This part turns the quarter turn of a key cam in a wafer pod's door into a bolt's 6 mm stroke, out from flush with the rim. From the key's axis (y) and the door's outer face (z), the cam's spiral lip of glass-filled PPS, 2.4 mm thick, stands from z 5 to 8, moves from y 25 to 31 and pushes or pulls with 40 N; guides at y 55 and 108 leave 22.5 mm of width from z 4.8 to 12.15, and the rim, at y 153.5, a slot 44.7 mm wide from z 8.35 to 12.15. In the frame's pocket, 47 mm wide from z 8.45 to 12.4 and starting 0.9 mm beyond the rim, the bolt must draw in a door standing 1.2 mm proud and hold 140 N outward, without grease; 120,000 are needed a year, washed at 60 °C.

The cam must pull as well as push, so two 4 mm pegs, 2.8 mm apart, straddle its lip and no return spring is needed. A peg sees 40 N x 1.8 mm / 6.3 mm³ = 11 MPa.

PEEK stands the washing and rubs dry on PPS, an unlike plastic; the cam's glass may still wear it, so life needs a test. At 120,000 a year it is injection moulded, with pegs, ribs and ramp all drawn one way.

The plate is 3.5 mm thick, which leaves 0.15 mm above and below in the rim's slot. Three ribs make it 7 mm deep in the guides, where a bare plate would have 3.85 mm of play. With the bolt out they end at y 140, short of the rim, whose slot they could not pass.

The nose is ramped 1.5 mm over 3.8 mm to draw the door in. A ramp 1.2 mm high is 0.1 mm too low: with the door 1.2 mm proud and the bolt lying at z 8.35 in the rim's slot, the ramp's upper end comes to 8.35 + 1.2 - 1.2 = 8.35 mm, and the blunt nose butts against the pocket's edge at 8.45 mm. The 1.5 mm ramp ends at 8.65 mm, which clears that edge by 0.2 mm. Behind the ramp, 1.3 mm of flat, less the pegs' 0.2 mm of play, carries the load, so that it does not push the bolt back: 140 N / (44 x 1.1 mm) = 2.9 MPa.

The model, in CadQuery:

```python
"""Latch arm."""

from math import radians, tan
import cadquery as cq

DRAFT = 0.6
SLOPE = tan(radians(DRAFT))
DOOR_H = 307
THROW = 6
LIP_R = 31
LIP_T = 2.4
RAMP_L = 3.8
RAMP_H = 1.5
CAM_Z = 2.7
DISC_T = 2.3
ARM_Z = 8.5
ARM_T = 3.5
ARM_W = 22
BOLT_W = 44


def mirrored(half):
    """Points of a right half, closed by the left one."""
    return [*half, *[(-x, y) for x, y in reversed(half)]]


def make_latch_arm():
    """Drawn with the bolt out."""
    tip, neck, top = DOOR_H / 2 + THROW, 128, ARM_Z + ARM_T
    arm = [(4, LIP_R - 6.5), (4, LIP_R + 6), (ARM_W / 2, 42), (ARM_W / 2, neck - 8)]
    bolt = [(BOLT_W / 2, neck), (BOLT_W / 2, tip - 1.5), (BOLT_W / 2 - 1.5, tip)]
    body = (
        cq.Workplane("XY", origin=(0, 0, ARM_Z))
        .polyline(mirrored(arm + bolt))
        .close()
        .extrude(ARM_T, taper=DRAFT)
    )

    # the ramp draws the door in
    ramp = (
        cq.Workplane("YZ")
        .polyline([(tip - RAMP_L, ARM_Z), (tip, ARM_Z), (tip, ARM_Z + RAMP_H)])
        .close()
        .extrude(BOLT_W, both=True)
    )
    bevel = (
        cq.Workplane("YZ")
        .polyline([(tip - 1, top), (tip, top), (tip, top - 0.5)])
        .close()
        .extrude(BOLT_W, both=True)
    )
    body = body.cut(ramp).cut(bevel)

    # the underside, looking down: local x runs along the arm
    under = cq.Workplane("YX", origin=(0, 0, ARM_Z))
    ribs = (
        under.pushPoints([((44 + 140) / 2, x) for x in (-7, 0, 7)])
        .rect(140 - 44, 2)
        .extrude(ARM_Z - 5, taper=DRAFT)
    )

    # fork astride the cam's lip
    fork_h = ARM_Z - (CAM_Z + DISC_T + 0.4)
    fork = (
        under.pushPoints([(LIP_R + s * (LIP_T / 2 + 2.2), 0) for s in (1, -1)])
        .circle(4 / 2 + fork_h * SLOPE)
        .extrude(fork_h, taper=DRAFT)
    )
    return body.union(ribs).union(fork)


result = make_latch_arm()
```
